This flange closes the fixed end of a greased reducer and holds the shaft's rear bearing. Positions run rearward from its face on the ring gear, z = 0.
- Ring gear: 61.98 mm across, 6.5 mm wide; centre it. A turning ring lies beyond z = -8.5.
- Host: 45 H7 bore, 5 mm deep; sixteen M3 bolts on a 54 mm circle at 18° pitch, none at 0, 90, 180 or 270°.
- Two M3 x 12 cap screws at 0 and 180° pass through the ring gear into threads ahead of it; heads below the host's face.
- A 2 mm dowel at 45° on that circle stands out 1.75 mm.
- O-ring 45 x 1 on the ring gear.
- Bearing 8 x 16 x 5 from z = 1.3, thrust 180 N rearward; 0.5 mm shim, 13 x 15.5, and 0.05 mm end play.
- Flexing gear mouth, 41.9 mm, ends at z = -0.2; keep 1 mm clear behind it.
- Splashes; 1,500 yearly.

The shaft bearing must sit true to the ring gear. The 62 mm skirt bore, the seat face and the 16 mm bearing seat are therefore turned in one chucking, from a slug of C45. The part is then drilled, grooved and chromed against splashes, with the skirt's inside, the bearing seat and the pilot masked: a layer of 0.01 mm would close the skirt bore by 0.02 mm, which is all the play the ring gear has.

The bearing seat is blind, so no shaft seal is needed at this end. Its floor lies at z = 6.3 + 0.05 + 0.5 = 6.85 mm and the pilot ends at 9, which leaves 2.15 mm of steel behind the shim to take the 180 N.

A recess 43 mm across and 1 mm deep gives the flexing mouth 1.2 mm of room endways. The skirt is 1.5 mm thick and 4 mm deep, 4.5 mm short of the turning ring.

The plate is 4.5 mm thick. Counterbores of 3.1 mm sink the two screw heads by 0.1 mm and leave 1.4 mm under them. The O-ring groove ends at 48 mm, inside the bolt holes, so host bolts can come out without opening the grease space.

The part in FreeCAD (millimetres):

```python
"""Rear cover. Fixed flange with the host's pilot and the rear bearing's blind seat; z = 0 is the face on the circular spline."""

import math
import FreeCAD as App
import Part
from FreeCAD import Vector

EDGE = 0.4  # chamfer on outside edges
LEAD_IN = 0.3  # chamfer at the mouth of a seat
ROOT = 0.2  # radius in the corner of a seat
BOLT_HOLE = 3.5
REAR_CIRCLE, REAR_PLACES = 54, 20
SCREWS = 4  # on each side, to keep the unit together; the host's bolts at 2 N m hold 210 N m on either face
COUNTERBORE_D = 5.8
REAR_COUNTERBORE_DEPTH = 3.1  # in the rear cover and the circular spline
REAR_ANGLES = [360 * k / REAR_PLACES for k in range(REAR_PLACES)]
OWN_ANGLES = REAR_ANGLES[:: REAR_PLACES // SCREWS]
REAR_SCREW_ANGLES, RING_SCREW_ANGLES = OWN_ANGLES[0::2], OWN_ANGLES[1::2]
REAR_HOLE_ANGLES = [angle for angle in REAR_ANGLES if angle not in RING_SCREW_ANGLES]
RING_DOWEL_ANGLE = 45
DOWEL_HOLE, DOWEL_HOLE_DEPTH = 2.1, 2.5
CROSS_W = 17
REAR_GROOVE = (45, 48, 0.75)
REAR_BEARING = (8, 16, 5)
SHIM, END_PLAY = (13, 15.5, 0.5), 0.05  # behind the rear outer ring; chosen from 0.2 to 1 in steps of 0.05 to give this play
FRONT_PLATE = 4.5
BRIM_T = 2.5
RING_D = 62
RING_W = 6.5
REAR_D, REAR_PLATE, REAR_SKIRT = 65, 4.5, 4
REAR_PILOT_D, REAR_PILOT_H = 45, 4.5  # h7
MOUTH_ROOM_D, MOUTH_ROOM = 43, 1
CROSS_Z = FRONT_PLATE + BRIM_T
RING_Z = CROSS_Z + CROSS_W
REAR_Z = RING_Z + RING_W
REAR_BEARING_Z = REAR_Z + MOUTH_ROOM + LEAD_IN
SHAFT_END = REAR_BEARING_Z + REAR_BEARING[2]
REAR_POCKET = SHAFT_END + END_PLAY + SHIM[2] - REAR_Z


def polar(radius, angle):
    return radius * math.cos(math.radians(angle)), radius * math.sin(math.radians(angle))


def on_circle(diameter, angles, z=0):
    return [Vector(*polar(diameter / 2, angle), z) for angle in angles]


def half_section(*corners):
    """The face that is revolved about z. A corner is (diameter, z)."""
    points = [Vector(d / 2, 0, z) for d, z in corners]
    return Part.Face(Part.makePolygon(points + points[:1]))


def band(bore, outside, start, end):
    """The half section of a plain ring."""
    return half_section((bore, start), (outside, start), (outside, end), (bore, end))


def turned(section):
    return section.revolve(Vector(0, 0, 0), Vector(0, 0, 1), 360)


def rims(piece, *places):
    """A piece's round edges about the axis, each given as (diameter, z)."""
    circles = [e for e in piece.Edges if isinstance(e.Curve, Part.Circle)]
    return [e for e in circles
            if any(abs(2 * e.Curve.Radius - d) < 1e-3 and (e.Curve.Center - Vector(0, 0, z)).Length < 1e-3 for d, z in places)]


def dowel_hole(circle, angle, face, way):
    """A loose dowel hole; it goes from that face along z (way 1) or against it (way -1)."""
    floor, mouth = face + way * DOWEL_HOLE_DEPTH, DOWEL_HOLE + 2 * LEAD_IN
    section = half_section((0, face), (mouth, face), (DOWEL_HOLE, face + way * LEAD_IN), (DOWEL_HOLE, floor), (0, floor))
    return turned(section).translated(Vector(*polar(circle / 2, angle), 0))


seat_d, back = REAR_BEARING[1], REAR_PLATE + REAR_PILOT_H
cover = turned(half_section(
    (0, REAR_POCKET), (seat_d, REAR_POCKET), (seat_d, MOUTH_ROOM), (MOUTH_ROOM_D, MOUTH_ROOM), (MOUTH_ROOM_D, 0),
    (RING_D, 0), (RING_D, -REAR_SKIRT), (REAR_D, -REAR_SKIRT), (REAR_D, REAR_PLATE),
    (REAR_PILOT_D, REAR_PLATE), (REAR_PILOT_D, back), (0, back)))
cover = cover.makeFillet(ROOT, rims(
    cover, (seat_d, REAR_POCKET), (MOUTH_ROOM_D, MOUTH_ROOM), (RING_D, 0), (REAR_PILOT_D, REAR_PLATE)))
cover = cover.makeChamfer(EDGE, rims(cover, (REAR_D, -REAR_SKIRT), (REAR_D, REAR_PLATE), (REAR_PILOT_D, back)))
cover = cover.makeChamfer(LEAD_IN, rims(cover, (RING_D, -REAR_SKIRT), (seat_d, MOUTH_ROOM)))

cover = cover.cut(turned(band(*REAR_GROOVE[:2], 0, REAR_GROOVE[2])))
holes = [Part.makeCylinder(BOLT_HOLE / 2, REAR_PLATE + 2, p) for p in on_circle(REAR_CIRCLE, REAR_HOLE_ANGLES, -1)]
cover = cover.cut(holes)
counterbores = [Part.makeCylinder(COUNTERBORE_D / 2, REAR_COUNTERBORE_DEPTH, p)
                for p in on_circle(REAR_CIRCLE, REAR_SCREW_ANGLES, REAR_PLATE - REAR_COUNTERBORE_DEPTH)]
cover = cover.cut(counterbores)
cover = cover.cut(dowel_hole(REAR_CIRCLE, RING_DOWEL_ANGLE, 0, 1))

result = cover.removeSplitter()
Part.show(result)
```
